A brake adjuster must stop working when its drum is hot, and this part does the blocking by moving its far end outward behind two hooks. It is held on a flat seat by two tabs, each 4 mm wide and 1 mm thick, centred 8.4 mm apart; from midway between them the hooks' catching faces lie at 45 mm with the adjuster shut and move away by up to 4 mm as it opens. The hooks stand on ears 1 mm thick and 6 mm apart, with tips 2.9 mm and notch floors 4.9 mm above the seat plane and catching faces undercut by 0.5 mm between the two, and an arm of the sliding part runs 0.7 mm below that plane. It must be clear of the hooks up to 70 °C and hold them above 120 °C, despite up to 0.6 mm of play, which a spring's thrust takes up away from the hooks, before the adjuster has opened 1.8 mm; the pull is 21 N, the peak 200 °C, and 200,000 are needed a year.

Motion from heat alone, with no other drive, points to thermostatic bimetal. TB 1577 A, 0.7 mm thick, is blanked from coil and laid with its high-expansion side toward the seat, so that it curls outward.

From the outer tab to the bar's near edge, which catches, 41.2 mm is free, which gives 28.5e-6 × 41.2²/(2 × 0.7) = 0.0346 mm per kelvin. The bar's far edge, at 43.7 mm, rises 0.0389 mm per kelvin. Cold, the strip's top is 2.2 mm short of the hook tips. At 70 °C the far edge has risen 1.94 mm and is still at least 0.26 mm short. With the 0.6 mm of play the near edge reaches them 81 K above 20 °C, near 101 °C, and at 120 °C it stands 0.66 mm past their tips. The bar then leans by 28.5e-6 × 100 × 41.2/0.7 = 0.17 rad, or 10°, and the hooks' faces are undercut by 14°, so the 21 N pull draws it further in and it holds them.

The arm is 5 mm wide to pass between the ears. The cross bar is 10.4 mm wide to reach behind both hooks, and it starts 0.9 mm behind their faces, well inside the 1.8 mm allowed. The root widens to 9.5 mm round its two slots.

The tip is kicked outward by 25°. Laid on the wrong way up, it would strike the arm below.

CAD program (FreeCAD, mm):

```python
"""Heat strip. x runs from midway between its slots toward the bar; the seat plane is y = 0, and outward from it is -Y."""

from math import cos, radians, sin
import FreeCAD as App
import Part
from FreeCAD import Vector

NUT_L = 59.5
WIRE, RING_X = 1.2, 14.9
SLIDE = 4
T = 1
FORK_X = NUT_L + SLIDE + T
SLEEVE_X = RING_X + WIRE / 2
TAB_X = 12.2
TAB_PITCH = 8.4
TAB_W = 4
HOOK_END = 12.2
STRIP_X, STRIP_T, STRIP_W, ROOT_W = SLEEVE_X + TAB_X, 0.7, 5, 9.5
ROOT_X, ROOT_END, ARM_X = -7.7, 7.8, 11.3
BAR_PLAY = 0.9  # behind the hooks when the adjuster is shut: more than the tolerances, less than the 1.8 mm that it may open
BAR_X, BAR_L, BAR_W = FORK_X - SLIDE + HOOK_END + BAR_PLAY - STRIP_X, 2.5, 10.4
KICK_X, KICK_ANGLE, KICK_L = 54.5, 25, 2  # the tip between the ears
KICK_R = 8 * STRIP_T  # inside the bend
STRIP_SLOT_W, STRIP_SLOT_L = 1.7, TAB_W + 0.4
STRIP_SLOT_X = TAB_PITCH / 2 + T / 2 + 0.1 - STRIP_SLOT_W / 2


def sind(angle):
    return sin(radians(angle))


def cosd(angle):
    return cos(radians(angle))


STRIP = [(ROOT_X, ROOT_W / 2, 0.5), (ROOT_END, ROOT_W / 2, 3), (ARM_X, STRIP_W / 2, 3),
         (BAR_X, STRIP_W / 2, 0.4), (BAR_X, BAR_W / 2, 0.5), (BAR_X + BAR_L, BAR_W / 2, 0.5), (BAR_X + BAR_L, STRIP_W / 2, 0.4)]


def outline(corners):
    """A block whose outline on XZ goes through corners (x, z, radius)."""
    points = [Vector(x, -BAR_W, z) for x, z, radius in corners]
    block = Part.Face(Part.makePolygon(points + points[:1])).extrude(Vector(0, 2 * BAR_W, 0))
    for x, z, radius in corners:
        if radius:
            corner = Vector(x, 0, z)
            edge = min(block.Edges, key=lambda e: e.CenterOfMass.distanceToPoint(corner))
            block = block.makeFillet(radius, [edge])
    return block


def both_sides(half):
    """The corners of an outline that is symmetric about x."""
    return half + [(x, -y, radius) for x, y, radius in reversed(half)]


def bend(radius, angle):
    """The point at angle along the kick's bend."""
    return Vector(KICK_X + radius * sind(angle), radius * cosd(angle) - KICK_R - STRIP_T, 0)


def slot(x):
    """The cutter of the slot whose middle is at x."""
    block = Part.makeBox(STRIP_SLOT_W, 2 * BAR_W, STRIP_SLOT_L,
                         Vector(x - STRIP_SLOT_W / 2, -BAR_W, -STRIP_SLOT_L / 2))
    return block.makeFillet(0.3, [edge for edge in block.Edges if edge.BoundBox.YLength > BAR_W])


# the bent sheet, seen from the side
root_top, root_bottom = Vector(ROOT_X, 0, 0), Vector(ROOT_X, -STRIP_T, 0)
kick_top, kick_bottom = Vector(KICK_X, 0, 0), Vector(KICK_X, -STRIP_T, 0)
bend_top, bend_bottom = bend(KICK_R + STRIP_T, KICK_ANGLE), bend(KICK_R, KICK_ANGLE)
tip_top = bend_top + Vector(KICK_L * cosd(KICK_ANGLE), -KICK_L * sind(KICK_ANGLE), 0)
tip_bottom = tip_top + Vector(-STRIP_T * sind(KICK_ANGLE), -STRIP_T * cosd(KICK_ANGLE), 0)
profile = Part.Wire([
    Part.LineSegment(root_top, kick_top).toShape(),
    Part.Arc(kick_top, bend(KICK_R + STRIP_T, KICK_ANGLE / 2), bend_top).toShape(),
    Part.LineSegment(bend_top, tip_top).toShape(),
    Part.LineSegment(tip_top, tip_bottom).toShape(),
    Part.LineSegment(tip_bottom, bend_bottom).toShape(),
    Part.Arc(bend_bottom, bend(KICK_R, KICK_ANGLE / 2), kick_bottom).toShape(),
    Part.LineSegment(kick_bottom, root_bottom).toShape(),
    Part.LineSegment(root_bottom, root_top).toShape(),
])
sheet = Part.Face(profile).extrude(Vector(0, 0, 2 * BAR_W)).translated(Vector(0, 0, -BAR_W))

slots = [slot(-STRIP_SLOT_X), slot(STRIP_SLOT_X)]

strip = sheet.common(outline(both_sides([*STRIP, (KICK_X + 3 * KICK_L, STRIP_W / 2, 0)]))).cut(slots)

result = strip
Part.show(result)
```
